- Closes the right end of a drone's centre wing and holds the tube on which the outer wing slides.
- Datum: end face x = 0 (outboard positive), spar line y = 0 (forward positive), chord line z = 0.
- Wing skins: section of 318 chord, bonded round the edge.
- Spar: square tube, 38 outside, 35 inside, centred at z 12.2, ending at x −6.5.
- Joiner: 21.9 across, through z 16.5 at the end face, rising 4° outboard, 132 deep.
- Lock pin: 10 across at y −110, z 9.5, parallel to the joiner, 18 deep; a 3 mm cross dowel 5 inboard.
- Connector: body 26 × 14, flange 29 × 17 × 1.2, at y −65, z 11, parallel to the joiner.
- Metal rib: its face is at x −10.4.
- Access for M5 cap screws at y 26, z 0 and y −140, z 6.
- Foam is poured through this end.
- Load at 3 g: 185 N·m bending, 300 N shear.
- 60 a year.

Sloping bores, a square plug and a thin wing section in one piece suit sintered nylon, which needs no tool.

The plug fills the spar tube at two lands, each 30 long and 34.8 across, which leaves 0.1 mm for glue. Their middles are 99 mm apart, so (185 N·m + 300 N × 0.12 m) / 0.099 m puts 2,230 N on the outer one. Over 22 × 30 mm that is 3.4 MPa, which is low for nylon. A thin sleeve joins the lands. The joiner enters 4.3 mm above the tube's middle and ends 4.9 mm below it, so the slope uses the room evenly.

The end plate is pocketed to a 2 mm face with a 1.65 mm rim, but stays 6 mm thick from the lock to the spar. The lock's boss reaches back to the metal rib. Holes of 20, 10 and 6 mm let the foam in, and two 10 mm holes pass the screws.

CAD program (CadQuery, mm):

```python
"""Right end rib. Its square plug lines the end of the spar tube, and beds the joiner in two lands.

Here x starts at the middle of the wing, so the end face is at x = 684; y and z are the brief's."""

import math
import cadquery as cq


def sin(degrees):
    return math.sin(math.radians(degrees))


def cos(degrees):
    return math.cos(math.radians(degrees))


def tan(degrees):
    return math.tan(math.radians(degrees))


SKIN = 0.6
BOND, LINE = 0.15, 0.1  # glue lines on curved and on flat faces
LEAD_IN = 1  # chamfer at the mouth of a sintered bore
CLOCK_SINTERED = 3.3
WING_Z, INCIDENCE, DIHEDRAL = 317, 2, 4
ROOT_CHORD = 318
CENTRE_X = 684
SPAR_AT, NOSE_AT, WEDGE_AT, WEDGE = 0.32, 0.2, 0.62, 14  # shares of the chord; angle at the trailing edge
SPAR_TUBE, SPAR_WALL, SPAR_R, SPAR_Z = 38, 1.5, 3, 12.2  # square carbon tube: takes the centre wing's bending and the booms' twist
JOINER_D = 22
JOINER_Z = 16.5
JOINER_IN = 132
JOINER_LAND = 30
LOCK_D = 10
LOCK_Y = -110
LOCK_Z = 9.5
LOCK_IN = 18
LOCK_PIN_AT = -5
END_RIB = 6
WIRE_DUCT = ((-88, -50), (316, 335))
WIRE_DUCT_R = 8
TUNNEL_LAP = 1.5  # between the ribs a bonded tunnel, wider than the cables' duct by this much on each side, keeps the foam out
POUR_HOLES = ((20, 45, SPAR_Z), (10, -34, SPAR_Z), (6, -160, 5))  # diameter, y and z in an end rib, ahead of the spar and behind it
RIB_T = 8
HARD_POINT_YS = (26, -140)
BOOM_X = 650
BOOM_Z = 288
BOOM_WIRE_HOLE = (26, 14)
YOKE_W = 30
YOKE_PLAY = 0.6
YOKE_SCREW_Z = 30
YOKE_SCREW_WAY = 10
CONNECTOR_L = 12
CONNECTOR_RIM, CONNECTOR_FLANGE = 1.5, 1.2  # width and thickness of the flange that takes the mating force
WING_CONNECTOR = (0.8, -65, 11)  # in the outer wing's frame
TRAIL_Y = -(1 - SPAR_AT) * ROOT_CHORD
CREST = tan(WEDGE - INCIDENCE) * (1 - WEDGE_AT + (WEDGE_AT - SPAR_AT) / 2)  # top of the section, as a share of the chord
FLOOR_Z = WING_Z + TRAIL_Y * sin(INCIDENCE)  # inside of the centre wing's flat bottom


def block(xs, ys, zs):
    size = [b - a for a, b in (xs, ys, zs)]
    return cq.Workplane("XY").box(*size, centered=False).translate((xs[0], ys[0], zs[0]))


def rounded(xs, ys, zs, radius):
    """A block with its edges along the span rounded."""
    return block(xs, ys, zs).edges("|X").fillet(radius)


def rod(d, xs, y, z):
    return cq.Workplane("YZ", origin=(xs[0], y, z)).circle(d / 2).extrude(xs[1] - xs[0])


def about(width, middle=0):
    return middle - width / 2, middle + width / 2


def in_wing(body):
    """Takes a body from the brief's frame to the centre wing's."""
    return body.translate((0, 0, -WING_Z)).rotate((0, 0, 0), (1, 0, 0), -INCIDENCE)


def on_panel(body):
    """Takes a body from the outer wing's frame to the centre wing's."""
    return body.rotate((0, 0, 0), (0, 1, 0), -DIHEDRAL).translate((CENTRE_X, 0, 0))


def upper_height(x):
    if x <= SPAR_AT:
        return CREST * sin(90 * (x / SPAR_AT) ** 0.55)
    return CREST - tan(WEDGE - INCIDENCE) * (x - SPAR_AT) ** 2 / (2 * (WEDGE_AT - SPAR_AT)) if x < WEDGE_AT else (1 - x) * tan(WEDGE - INCIDENCE)


def lower_height(x):
    return (1 - x) * tan(INCIDENCE) * math.sqrt(1 - max(1 - x / NOSE_AT, 0) ** 2)


QUARTER = [1 - cos(10 * k) for k in range(10)]
UPPER = [SPAR_AT * q for q in QUARTER] + [SPAR_AT + (WEDGE_AT - SPAR_AT) * k / 5 for k in range(1, 6)]
LOWER = [NOSE_AT * q for q in QUARTER]


def curve(height, side, run, grow, cut):
    """One side of the section: the points and parameters of its curved part, and the end of its straight part."""

    def point(share):
        out_y, out_z = (height(share) - height(share - 1e-6), 1e-6) if share else (1, 0)
        length = math.hypot(out_y, out_z)
        return (
            ROOT_CHORD * (SPAR_AT - share) + grow * out_y / length,
            side * (ROOT_CHORD * height(share) + grow * out_z / length),
        )

    parameters = [0.0]
    for a, b in zip(run, run[1:]):
        parameters.append(parameters[-1] + math.dist((a, height(a)), (b, height(b))))
    return [point(share) for share in run], parameters, point(1 - cut / ROOT_CHORD)


def centre_part(xs, grow, cut):
    """The inside of the skin between two stations, moved out by grow and ended cut short of the tail."""
    upper, upper_parameters, upper_tail = curve(upper_height, 1, UPPER, grow, cut)
    lower, lower_parameters, lower_tail = curve(lower_height, -1, LOWER, grow, cut)
    return (
        cq.Workplane("YZ", origin=(xs[0], 0, 0))
        .spline(upper, parameters=upper_parameters)
        .lineTo(*upper_tail)
        .lineTo(*lower_tail)
        .lineTo(*lower[-1])
        .spline(lower, parameters=lower_parameters)
        .wire()
        .extrude(xs[1] - xs[0])
    )


YOKE_SCREWS = [(y, BOOM_Z + YOKE_SCREW_Z) for y in HARD_POINT_YS]
END_RIB_X = CENTRE_X - END_RIB


def spar_bar(xs, grow):
    """The outside of the spar tube between two stations, moved out by grow."""
    side = SPAR_TUBE + 2 * grow
    return rounded(xs, about(side), about(side, SPAR_Z), SPAR_R + grow)


def tunnel_room(length, grow=0.0):
    """The inside of a tunnel, moved out by grow and carried on through the lower skin."""
    (rear, front), (_, top) = WIRE_DUCT
    lap = TUNNEL_LAP + grow
    return rounded(about(length), (rear - lap, front + lap), (FLOOR_Z - 20, top + lap), WIRE_DUCT_R + lap)


def connector_room(length, play=0.0):
    x, y, z = WING_CONNECTOR
    width, height = (size - 2 * play for size in BOOM_WIRE_HOLE)
    return rounded(about(2 * length, x), about(width, y), about(height, z), 6.5 - play)


inner = CENTRE_X - JOINER_IN - 3
boss = BOOM_X + (YOKE_W + RIB_T) / 2 + YOKE_PLAY + RIB_T / 2 + LINE

# all but the lock's boss and the connector's collar, which bear on the wing rib, and the plate from there to the spar
waste = (
    block((0, END_RIB_X), (-250, 150), (-20, 50))
    .union(centre_part((END_RIB_X - 1, CENTRE_X - 2), -1.8, 45))
    .cut(block((0, 700), about(LOCK_D + 8, LOCK_Y), (-20, 50)))
    .cut(block((END_RIB_X, 700), (LOCK_Y, SPAR_TUBE / 2 + 1), (-20, 50)))
    .cut(in_wing(tunnel_room(2 * CENTRE_X, SKIN)))
)
rib = centre_part((boss, CENTRE_X), -BOND, 15).cut(waste)

for start in (inner, END_RIB_X - JOINER_LAND):
    rib = rib.union(spar_bar((start, start + JOINER_LAND), -SPAR_WALL - LINE))
rib = rib.union(on_panel(rod(JOINER_D + 2.5, (JOINER_LAND - JOINER_IN - 8, -JOINER_LAND), 0, JOINER_Z)))

# the joiner's bore, with a chamfer at its mouth
bore_r = (JOINER_D + 0.1) / 2
lead_in = cq.Workplane(
    obj=cq.Solid.makeCone(
        bore_r + 2 * LEAD_IN,
        bore_r - LEAD_IN,
        3 * LEAD_IN,
        cq.Vector(JOINER_Z * tan(DIHEDRAL) + LEAD_IN, 0, JOINER_Z),
        cq.Vector(-1, 0, 0),
    )
)
rib = rib.cut(on_panel(rod(2 * bore_r, (-JOINER_IN, 5), 0, JOINER_Z))).cut(on_panel(lead_in))

# the lock and its pin
lock_pin = (
    cq.Workplane("XY", origin=(LOCK_PIN_AT, LOCK_Y, LOCK_Z - 8))
    .circle(CLOCK_SINTERED / 2)
    .extrude(40 - (LOCK_Z - 8))
)
rib = rib.cut(on_panel(rod(LOCK_D + 0.2, (-LOCK_IN, 5), LOCK_Y, LOCK_Z))).cut(on_panel(lock_pin))

# the hole for half a connector, with a recess for its flange
rib = rib.cut(on_panel(connector_room(CONNECTOR_L)))
rib = rib.cut(on_panel(connector_room(CONNECTOR_FLANGE, -CONNECTOR_RIM - LINE)))

for d, y, z in POUR_HOLES:  # the foam goes in at one end of the wing, and the air out at the other
    rib = rib.cut(rod(d, (END_RIB_X, 700), y, z))
for y, z in YOKE_SCREWS:
    rib = rib.cut(in_wing(rod(YOKE_SCREW_WAY, (BOOM_X, 700), y, z)))

result = rib
```
